Two waste lines cross the steel tray under our calf stall: one brings pump waste in a 9.5 mm tube, the other empties a drip bowl through a 16 mm hose. Each line ends loose from above, and a flexible drain hose carries on below. I need the through-piece, the same for both.

The tray is 2.5 mm thick, with 21.5 mm holes 34 mm apart. The hose below is held by a worm-drive clip 9 mm wide and swings as the stall tips, so it must not work off. The tray is welded and galvanised after your piece is in. There is no pressure, only milk, detergent and water at up to 65 °C. Quantity: 1,000 a year.

A plain length of tube is enough here. I take 21.3 x 2 mm steel tube, which enters the 21.5 mm hole with 0.1 mm all round, and saw it to 54.5 mm. In S235 it welds to the tray and goes through the same zinc bath.

The bore is 17.3 mm. The 16 mm hose hangs in it with 0.65 mm round it, and the thin tube has plenty of room, so neither needs a fitting and both pull out for cleaning.

The stub stands out 26 mm on each side of the tray. Below, that gives the hose a long seat, with room for the 9 mm clip well away from the weld. Above, it guides the loose end of the line. Equal ends mean that it can't be welded in upside down.

CAD program (CadQuery, mm):

```python
"""Drain stub."""

import cadquery as cq

DRAIN_STUB, STUB_REACH = (21.3, 2), 26
TRAY_T = 2.5


def tube(d, wall, length):
    return cq.Workplane("XY").circle(d / 2).circle(d / 2 - wall).extrude(length)


def make_drain_stub():  # a line from above hangs in it, and a drain hose is clipped on below
    return tube(*DRAIN_STUB, 2 * STUB_REACH + TRAY_T)


result = make_drain_stub()
```
